The outboard bearing of a circuit breaker's charging shaft needs a support, 1,500 a year, that stands upright between a floor at z 50 and a roof at z 480, with (y, z) in millimetres back from the front cover and up from the rails. The closing spring pulls down on the shaft's overhung end with 3,320 N, 267 from the far bearing on a span of 207, so the 52 bearing at (92, 380), fitted from outside, loads this part with 3,320 x 267 / 207 = 4.3 kN. It also holds a 14 bush for a sprocket's journal at (56, 158), a 12 stop pin for a pawl at (95, 429) and two worm bearings with M5 threads at y 30 and 82, z 190 and 206; the spring's anchor block, welded to its outer face and to the floor from y 43 to 73, pulls up on its foot with up to half the spring's force, 1.7 kN; a 30 shaft passes at (142, 165), a hand reaches through at (90, 285), a back wall stands at y 156 and slopes from (156, 262) to (203, 125), and the sheet cover, with its rear face at y 1.5, needs backing at z 266.

The spring's 4.3 kN runs down only 9 mm inboard of the plate's middle, so a flat plate can carry it. I cut it by laser from 5 mm mild steel S235 and weld it to roof, back wall and floor.

The narrowest section lies across the 70 hand hole at (90, 285). About 64 mm of width is left there, or 320 mm², which gives 4,300 / 320 = 13 N/mm² in direct load. The 9 mm add a moment of 4,300 x 9 = 38,700 N mm. If all of it crossed this section, it would bend it with 6 x 38,700 / (64 x 5²) = 145 N/mm². Together that is 158, under the steel's yield of 235.

A 53 hole lets the 52 bearing through into a boss welded on the inner face, and a 35 hole clears the main shaft. The seats of the journal's bush and of the pawl's stop pin are reamed, because both are pressed in. Four 5.2 holes take the screws of the worm's bearings.

The foot is 73 wide on the floor. The front edge has a nose that ends 0.5 behind the cover and backs it there, and the rear edge is relieved at the wall's bend.

The model, in FreeCAD:

```python
"""Outer plate, drawn lying flat: x runs back from the front cover, y up from the rails, and z = 0 is the inner face."""

import math

import FreeCAD as App
import Part
from FreeCAD import Vector


def polar(radius, angle):
    return Vector(radius * math.cos(math.radians(angle)), radius * math.sin(math.radians(angle)), 0)


SIDES = (-1, 1)
SIDE_PLAY = 0.5
FRAME_T = 4
CASE_BACK = 160
FRAME_BOTTOM, DECK_Z, CASE_TOP = 47, 112, 484
SLOPE_TOP, SLOPE_FOOT = (CASE_BACK, 263), (212, DECK_Z)
WALL_Y = CASE_BACK - FRAME_T
CEILING_Z = CASE_TOP - FRAME_T
FLOOR_T = 3
PLATE_T, PLATE_FRONT = 5, 22
PLATE_KNEE = (112, 125)
PLATE_TOE = 95
PROP_TIP, PROP_ROOT = 16, 40  # height of the nose that backs the cover, at its tip and at its root
SHAFT_HOLE = 35
BEARING_HOLE = 53
HAND_HOLE = (70, [(90, 285)])
COVER_T = 1.5
FASCIA_Z = 266
MAIN = Vector(142, 165, 0)
PIN_D = 12
CHARGE = Vector(92, 380, 0)
MOTOR = Vector(56, 158, 0)
JOURNAL_BUSH_D = 14
WORM_MODULE = 2
WORM_TEETH = 30
WORM_D = 20
WORM_L = 40
WORM_Z = MOTOR.y + (WORM_MODULE * WORM_TEETH + WORM_D) / 2
WORM_BLOCK_T = 12
WORM_BLOCK_HOLE = 5.2
WORM_BLOCK_Y = [MOTOR.x + s * (WORM_L / 2 + 0.1 + WORM_BLOCK_T / 2) for s in SIDES]
WORM_SCREWS = [(y, WORM_Z + s * 8) for y in WORM_BLOCK_Y for s in SIDES]
RATCHET_SET = -23
RELEASE_PIN = CHARGE + polar(49, RATCHET_SET + 110)  # the pawl drives to 187 degrees; the spring takes over at 183


def outline(thickness, *corners):
    """A polygonal plate; a third number is that corner's radius."""
    points = [Vector(c[0], c[1], 0) for c in corners]
    solid = Part.Face(Part.makePolygon(points + points[:1])).extrude(Vector(0, 0, thickness))
    for u, v, radius in (c for c in corners if any(c[2:])):
        middle = Vector(u, v, thickness / 2)
        edge = min(solid.Edges, key=lambda e: e.CenterOfMass.distanceToPoint(middle))
        solid = solid.makeFillet(radius, [edge])
    return solid


def rounds(diameter, thickness, *centres):
    return [Part.makeCylinder(diameter / 2, thickness + 2, Vector(*c) - Vector(0, 0, 1)) for c in centres]


def wall_at(z):
    """The inside of the back wall's slope at that height."""
    top, slope = Vector(*SLOPE_TOP), Vector(*SLOPE_FOOT) - Vector(*SLOPE_TOP)
    return top.x + (z - top.y) * slope.x / slope.y + FRAME_T * slope.Length / slope.y


def plate_knee():
    """The plate's lower edge behind the foot: its bend, and its end at the back wall."""
    y, z = PLATE_KNEE
    return (y, z, 10), (wall_at(z), z)


def wall_edge():
    """Its edge from there up the back wall and forward under the roof, relieved at the bend."""
    bend = SLOPE_TOP[1]
    return (*plate_knee(), (wall_at(bend - 8), bend - 8), (WALL_Y - 4, bend - 2), (WALL_Y, bend + 6), (WALL_Y, CEILING_Z), (PLATE_FRONT, CEILING_Z))


def cover_prop():
    """The nose on its front edge, just clear of the cover."""
    tip = COVER_T + SIDE_PLAY
    return (PLATE_FRONT, FASCIA_Z + PROP_ROOT / 2, 5), (tip, FASCIA_Z + PROP_TIP / 2, 3), (tip, FASCIA_Z - PROP_TIP / 2, 3), (PLATE_FRONT, FASCIA_Z - PROP_ROOT / 2, 5)


floor = FRAME_BOTTOM + FLOOR_T
plate = outline(PLATE_T, (PLATE_FRONT, floor), (PLATE_TOE, floor), *wall_edge(), *cover_prop())
for diameter, centres in ((BEARING_HOLE, [CHARGE]), (SHAFT_HOLE, [MAIN]), (JOURNAL_BUSH_D, [MOTOR]), (PIN_D, [RELEASE_PIN]), (WORM_BLOCK_HOLE, WORM_SCREWS), HAND_HOLE):
    plate = plate.cut(rounds(diameter, PLATE_T, *centres))

result = plate
Part.show(result)
```
